In a robot joint, this case holds the fixed toothed ring of a strain wave gear in line with the output bearing. Datum: the gear axis and the housing's bulkhead, z 0, with z toward the output. Angles run anticlockwise seen from the bulkhead.

- Housing: seat Ø82 H7 from z 0 to 7, then bore Ø82.4. A Ø2 dowel stands out of the bulkhead on Ø77.5 at 180°.
- Toothed ring: Ø60, from z 3.5 to 10, with twelve M3 × 12 screws on Ø54 from 0° and a Ø2 dowel at 195°.
- Flexible cup: Ø43, turns inside.
- Output bearing: face at z 31.4, collar Ø54.99 × 1.5 entering the case, and a slot for a Ø2 dowel on Ø77.5 at 180°.
- Six M4 screws on Ø73 from 30° pass from bearing to bulkhead.

Grease must not leak at either face. Torque reaches 63 N m. A depot must be able to draw the case out. 6,000 a year.

Everything here is round and about one axis, so I turn it from 6061 tube.

Centring comes first. The outside is Ø82 g6, 81.966 to 81.988 mm, and drawn at Ø81.98; the 0.04 mm of play that the joint's spigots have would make it Ø81.96, 0.006 mm under the fit. Its last 3 mm taper in by 0.5 mm, so the case finds the 7 mm seat at the bottom of a bore it can't be steered in. The Ø60 recess centres the toothed ring and a Ø55 recess takes the bearing's collar. Dowels must not fight these fits, so the toothed ring's stands in a radial slot, 2.1 × 2.5 mm, and the housing's in one open to the rim.

The ring's twelve screws share 63 / 0.027 / 12 = 194 N each and have 5.5 mm of thread. The bore is Ø45.2, about 1 mm clear of the cup.

Each end face has a groove 1.5 × 0.75 mm for an O-ring of 63 mm bore and 1 mm cord, inside the M4 holes, so grease never reaches those screws. Two M3 threads in the output face take a puller.

The model, in FreeCAD:

```python
"""Large gear case. The bulkhead is at z -13.6 and the output bearing's face at z -45: here z points away from the output."""

import FreeCAD as App
import Part
from FreeCAD import Vector
import math

PITCH = {2: 0.4, 2.5: 0.45, 3: 0.5, 4: 0.7, 6: 1}
CLEARANCE = {2.5: 2.9, 3: 3.4, 4: 4.5, 6: 6.6}
DOWEL = 2
DOWEL_HOLE = 3.7
DOWEL_SLOT, DOWEL_FLOAT = 2.1, 0.4  # beside a pilot, a dowel stands in a radial slot and only clocks: its width, and by which a closed one is longer
LEAD_IN = 0.4
CASE_PLAY = 0.02  # on the outside of the gear case, within g6
CASE_NOSE, CASE_TAPER = 3, 0.5  # the gear case is centred, H7/g6, only at the foot of its bore, which its tapered nose finds
PULLER, PULLER_DEPTH, PULLER_ANGLES = 3, 6, (75, 255)  # threads to draw a gear case out by
CORD_GROOVE = 1.5
CORD_DEPTH = 0.75
SPLINE_DOWEL_ANGLE = 195
SLEEVE_WALL = 2.5
COLLAR = 1.5  # by which the output bearing enters the gear case


def circle(diameter, angles):
    """Points on a bolt circle."""
    return [(diameter / 2 * math.cos(math.radians(a)), diameter / 2 * math.sin(math.radians(a))) for a in angles]


def spread(count, start=0):
    return [start + 360 * k / count for k in range(count)]


class Module:
    """One size of joint module. Its origin is where the side port (+x) meets the axis; the lid is at +z, the output at -z."""

    def __init__(j):
        j.face = -j.output_end
        # levels along the axis, from the output to the lid
        j.ring0 = j.face + 1
        j.case0 = j.ring0 + j.roller_width
        j.spline0 = j.case0 + j.cup_length
        j.spline1 = j.spline0 + j.spline_width
        j.wall0 = j.spline1 + j.small_screw + 0.5
        # across the axis
        j.gear_screws = circle(j.gear_circle, spread(6, 30))
        j.blind = j.gear_circle < j.stator + 2 * SLEEVE_WALL  # the long screws cross the grease room, and end under the motor sleeve
        j.spline_screws = circle(j.spline_circle, spread(j.spline_count))
        j.gear_dowel = circle(j.gear_d - 4.5, [180])
        j.pullers = circle(j.gear_circle, PULLER_ANGLES)
        j.spline_dowel = circle(j.spline_circle, [SPLINE_DOWEL_ANGLE])


class Large(Module):
    output_end = 60
    screw, small_screw = 4, 3
    gear_d, gear_circle, roller_width, case_pilot, gear_ring = 82, 73, 14, 55, 63  # output bearing and O-ring
    spline, spline_width, spline_circle, spline_count, spline_screw = 60, 6.5, 54, 12, 12
    cup, cup_length = 43.2, 21.4
    stator = 60


LARGE = Large()


def turned(points):
    """A section revolved about z, from corners (radius, z)."""
    corners = [Vector(r, 0, z) for r, z in points]
    section = Part.Face(Part.makePolygon(corners + corners[:1]))
    return section.revolve(Vector(0, 0, 0), Vector(0, 0, 1), 360)


def groove(root, width, z0, z1):
    return turned([(root, z0), (root + width, z0), (root + width, z1), (root, z1)])


def holes(points, d, z0, z1):
    return [Part.makeCylinder(d / 2, abs(z1 - z0), Vector(x, y, min(z0, z1))) for x, y in points]


def run_out(m):
    """Drilled depth beyond a blind thread."""
    return 2 * PITCH[m]


def tapped(points, m, z, depth):
    """Blind threads from the face at z; depth has the sign of the way in."""
    return (holes(points, m, z, z + depth)
            + holes(points, m - PITCH[m], z, z + depth + math.copysign(run_out(m), depth)))


def thread_depth(m, screw_in):
    return screw_in + 2 * PITCH[m]


def slot_face(x, y, length, angle=0):
    """A slot for a dowel, by its middle and the distance between its end centres."""
    h, r = length / 2, DOWEL_SLOT / 2
    edges = [Part.LineSegment(Vector(-h, -r, 0), Vector(h, -r, 0)),
             Part.Arc(Vector(h, -r, 0), Vector(h + r, 0, 0), Vector(h, r, 0)),
             Part.LineSegment(Vector(h, r, 0), Vector(-h, r, 0)),
             Part.Arc(Vector(-h, r, 0), Vector(-h - r, 0, 0), Vector(-h, -r, 0))]
    slot = Part.Face(Part.Wire([e.toShape() for e in edges]))
    slot.Placement = App.Placement(Vector(x, y, 0), App.Rotation(Vector(0, 0, 1), angle))
    return slot


def dowel_slot(j):
    """From the gear's dowel out through the rim."""
    (x, y), length = j.gear_dowel[0], 4
    return slot_face(x - length / 2 + 0.2, y, length)


def clocking_slot(dowel):
    """For the dowel of a piece that a seat or pilot centres"""
    ((x, y),) = dowel
    return slot_face(x, y, DOWEL_FLOAT, math.degrees(math.atan2(y, x)))


def gear_case_section(j):
    """Outside and inside, each from the bulkhead to the output bearing, whose collar centres the flexspline in the circular spline."""
    r, recess, bore, pilot, floor = (j.gear_d - CASE_PLAY) / 2, j.spline / 2, j.cup / 2 + 1, j.case_pilot / 2, j.case0 + COLLAR + 0.3
    return ([(r - CASE_TAPER, j.wall0), (r, j.wall0 - CASE_NOSE), (r, j.case0)],
            [(recess + LEAD_IN, j.wall0), (recess, j.wall0 - LEAD_IN), (recess, j.spline0), (bore, j.spline0), (bore, floor), (pilot, floor),
             (pilot, j.case0 + LEAD_IN), (pilot + LEAD_IN, j.case0)])


def case_grooves(j):
    """Face and floor of the O-ring grooves inside the circle of long screws; none where those screws cross the grease room."""
    return [] if j.blind else [(j.wall0, j.wall0 - CORD_DEPTH), (j.case0, j.case0 + CORD_DEPTH)]


def spline_thread(j):
    return thread_depth(j.small_screw, j.spline_screw - j.spline_width)


j = LARGE

outside, inside = gear_case_section(j)
case = turned(outside + inside[::-1])

cuts = holes(j.gear_screws, CLEARANCE[j.screw], j.case0, j.wall0)
cuts += tapped(j.spline_screws, j.small_screw, j.spline0, -spline_thread(j))
cuts.append(clocking_slot(j.spline_dowel).translated(Vector(0, 0, j.spline0)).extrude(Vector(0, 0, -DOWEL_HOLE)))
cuts.append(dowel_slot(j).translated(Vector(0, 0, j.wall0)).extrude(Vector(0, 0, -DOWEL_HOLE)))
cuts += holes(j.gear_dowel, DOWEL, j.case0, j.case0 + DOWEL_HOLE)
cuts += tapped(j.pullers, PULLER, j.case0, PULLER_DEPTH)
for face, floor in case_grooves(j):
    cuts.append(groove(j.gear_ring / 2, CORD_GROOVE, face, floor))

result = case.cut(cuts).removeSplitter()
Part.show(result)
```
